Two identical reduction gears follow each other in a small toy gearbox, and each runs free on a fixed 2 mm steel axle. Taking the gear's underside as zero, a 10-tooth pinion (module 0.5, 20 degrees, shift +0.3) drives it from 10.1 mm away at a height of 0 to 2.5 mm, and it must drive a 30-tooth wheel (shift -0.3), also 10.1 mm away, whose face lies from 3 to 5.5 mm; each step is 3 to 1. It stands on a 3.9 mm boss and has a stop 5.8 mm up. The faster one turns at 1,330 rpm, the slower carries up to 7 mN m, and 200,000 are needed a year.

Both steps are 3 to 1 at the same centre distance, so the gear repeats its neighbours' teeth: a 30-tooth wheel below and a 10-tooth pinion above, in one acetal moulding that can't slip between the two.

The wheel is 2.5 mm thick. The pinion goes on to 5.6 mm, which covers the driven wheel's face and leaves 0.2 mm under the stop.

The pinion is shifted by +0.3 to lessen undercut, and the wheel by -0.3 to suit. The nominal distance is 10.0 mm, so the pairs run 0.1 mm apart. I leave the wheel's tips slightly long, so that the teeth stay in mesh when the bores' play is taken up.

At 7 mN m a pinion tooth carries 7 / 2.5 = 2.8 N, about 8 MPa. The 2.1 mm bore runs straight on the steel axle, with no bush.

CAD program (CadQuery, mm):

```python
"""Compound gear."""

import math
import cadquery as cq

MODULE, PINION_Z, WHEEL_Z, SHIFT = 0.5, 10, 30, 0.3  # four stages of 10 to 30 teeth give 81 to 1
FACE = 2.5
STAGE = 3
AXLE_D = 2


def sin(degrees):
    return math.sin(math.radians(degrees))


def cos(degrees):
    return math.cos(math.radians(degrees))


def tan(degrees):
    return math.tan(math.radians(degrees))


def polar(r, angle):
    return r * cos(angle), r * sin(angle)


def gear_outline(teeth, shift=0.0, module=MODULE):
    """Involute teeth of 20 degrees, the first along x. A wheel's tips are left long, so that a pair stays in mesh with its bores' play taken up."""
    pitch = module * teeth / 2
    base, root, tip = pitch * cos(20), pitch - module * (1.25 - shift), pitch + module * (1 + min(max(shift, -0.1), 0.2))
    involute = lambda r: math.degrees(math.tan(angle := math.acos(min(base / r, 1))) - angle)
    half = lambda r: math.degrees((math.pi / 2 + 2 * shift * tan(20)) / teeth - 0.01 / pitch) + involute(pitch) - involute(r)
    radii = [root + (tip - root) * k / 4 for k in range(5)]
    outline = cq.Workplane("XY").moveTo(*polar(root, -half(root)))
    for k in range(teeth):
        turn = 360 * k / teeth
        rising, falling = ([polar(r, turn + side * half(r)) for r in radii[::-side]] for side in (-1, 1))
        outline = (
            outline.spline(rising[1:], includeCurrent=True)
            .lineTo(*falling[0])
            .spline(falling[1:], includeCurrent=True)
            .lineTo(*polar(root, turn + 360 / teeth - half(root)))
        )
    return outline.close()


length = STAGE + 0.1

pinion = gear_outline(PINION_Z, SHIFT).extrude(length).translate((0, 0, FACE))

result = (
    gear_outline(WHEEL_Z, -SHIFT)
    .extrude(FACE)
    .union(pinion)
    .cut(cq.Workplane("XY").circle((AXLE_D + 0.1) / 2).extrude(FACE + length))
)
```
